Background: a solar robot drags a toothed blade through drying grain. One central arm joins the blade's cross tube to the robot, and this is that arm.

Requirements, measured forward from the cross tube's axis:

- The cross tube is aluminium 6063, 32 mm outside, square to the arm and on the same level. The joint is permanent.
- Two clamps, each 20 mm long and bored 32 mm, hold the arm at 98.2 and 185 mm.
- A vertical M8 bolt passes through the middle of each clamp and through the arm.
- If an outer tooth catches, 140 N acts along the robot, 171 mm below the arm's axis and 263 mm to one side. It may act either way.
- It works outdoors in dry weather, and low weight matters.
- One per robot, 20 a year.

The caught tooth governs this arm. It bends it with 24 N m up and down and 37 N m sideways, together 44 N m along its whole free length. A round tube takes that in any direction and fits the 32 mm clamps.

With a 2 mm wall the section modulus is 1,330 mm³, so the stress is 33 MPa. Next to a weld, 6063 keeps only about 65 MPa; a 1 mm wall would reach 60 MPa and leave little margin.

The tube is sawn and coped to the cross tube's 32 mm diameter for welding all round. The cope's tips are cut off 6 mm from the cross tube's axis, where they would thin to a knife edge.

Vertical 9 mm holes at 98.2 and 185 mm take the clamp bolts; the first raises the stress to 40 MPa, away from the weld. The tube ends at 205 mm, 10 mm beyond the front clamp.

The part in build123d (millimetres):

```python
"""Arm. The origin lies on the cross tube's axis."""

from build123d import *

CLEAR = {3: 3.4, 4: 4.5, 5: 5.5, 6: 6.6, 8: 9}
SHEET = 1.2
TAIL_Y = -243
TUBE = 20
REAR_MEMBER_Y = TAIL_Y + SHEET + TUBE / 2
CASTOR_Y = -145
ARM_D = 32
ARM_WALL = 2
POST_Y = -330
ARM_L = 205
COPE_TRIM = 6
HITCH_YS = (REAR_MEMBER_Y, CASTOR_Y)


def holes(points, d, plane=Plane.XY):
    """Circles on a plane, to be extruded as holes."""
    with BuildSketch(plane) as pattern:
        with Locations(*points):
            Circle(d / 2)
    return pattern.sketch


CUT = dict(both=True, mode=Mode.SUBTRACT)

with BuildPart() as arm:
    with BuildSketch(Plane.XZ.offset(-COPE_TRIM)):
        Circle(ARM_D / 2)
        Circle(ARM_D / 2 - ARM_WALL, mode=Mode.SUBTRACT)
    extrude(amount=COPE_TRIM - ARM_L)
    extrude(holes([(0, 0)], ARM_D, Plane.YZ), ARM_D, **CUT)
    extrude(holes([(0, y - POST_Y) for y in HITCH_YS], CLEAR[8]), ARM_D, **CUT)

result = arm.part
```
